In a vacuum coater's crystal sensor, a removable collar closes the window through which crystal holders are changed, and lets vapour through to the one crystal in use. The window is an M22 × 1 thread through an 8.5 mm thick cooled base, with a recess 24.3 mm across and 2.5 mm deep at the front face; measured from that face, the holder's 8 mm aperture has its front edge at 10.4 mm, may sit 0.3 mm off centre, and belongs to a holder whose rim sweeps past at 9.1 mm. A gloved user takes the collar out with a flat blade at every crystal change, it receives about 5 W of radiant heat and a growing film in 1e-7 mbar without grease, and 200 are needed a year.

This collar is undone often, dry and after service in vacuum, and bare stainless threads then gall. I turn it from 304 and plate it with 5 µm of silver, which keeps the thread free. The thread also leads the 5 W into the cooled base.

The 24 mm head is 2.5 mm thick and fills the recess, so the collar lies flush in front. It ends at 8.5 mm, flush with the base's rear face and 0.6 mm short of the passing holder. Behind the head a 2 mm relief, 20.6 mm across, gives the threading tool its run-out.

The 10 mm throat leaves 1 mm all round the 8 mm aperture, more than the 0.3 mm it may be off centre. The bore flares to 16.5 mm at the front and keeps only a 0.5 mm straight land, so vapour up to about 22° off axis reaches the whole aperture when it is centred (4.25 / 10.4). With the aperture 0.3 mm off centre, the front edge of the land, 2.4 mm ahead of it, cuts this to about 16° on one side (0.7 / 2.4). A slot 2.4 mm wide and 1.5 mm deep runs right across the head for the blade.

CAD program (build123d, mm):

```python
"""Aperture collar."""

from build123d import *

RELIEF = 1.4  # of a thread's undercut, in pitches off the diameter
EDGE = 0.3
BASE_T = 8.5
WINDOW_D, WINDOW_PITCH = 22, 1  # M22 x 1, passes a holder
COLLAR_D, COLLAR_T, COLLAR_MOUTH = 24, 2.5, 16.5
COLLAR_SLOT = (2.4, 1.5)  # width and depth, for a flat blade
THROAT_D = 10
SLOT_W, SLOT_DEPTH = 0.8, 0.6


def rod(d, z0, z1, mode=Mode.ADD):
    with Locations((0, 0, (z0 + z1) / 2)):
        Cylinder(d / 2, z1 - z0, mode=mode)


def bore(d, z0, z1, places=((0, 0),)):
    with Locations(*places):
        rod(d, z0, z1, Mode.SUBTRACT)


def taper(d0, d1, z0, z1, mode=Mode.SUBTRACT):
    with Locations((0, 0, (z0 + z1) / 2)):
        Cone(d0 / 2, d1 / 2, z1 - z0, mode=mode)


def bevel(part, size, *rims):
    """Chamfers the round edges given as (diameter, z)."""
    circles = part.edges().filter_by(GeomType.CIRCLE)
    chamfer([e for e in circles for d, z in rims if abs(e.radius - d / 2) + abs(e.arc_center.Z - z) < 1e-4], size)


def driver_slot(top, width=SLOT_W, depth=SLOT_DEPTH, length=10):
    with Locations((0, 0, top)):
        Box(length, width, 2 * depth, mode=Mode.SUBTRACT)


relief = COLLAR_T + 2 * WINDOW_PITCH
with BuildPart() as collar:
    rod(COLLAR_D, 0, COLLAR_T)
    rod(WINDOW_D - RELIEF * WINDOW_PITCH, COLLAR_T, relief)
    rod(WINDOW_D, relief, BASE_T)
    bevel(collar, 2 * EDGE, (WINDOW_D, BASE_T))
    taper(COLLAR_MOUTH, THROAT_D, 0, BASE_T - 0.5)
    bore(THROAT_D, 0, BASE_T)
    driver_slot(0, *COLLAR_SLOT, COLLAR_D + 1)

result = collar.part
```
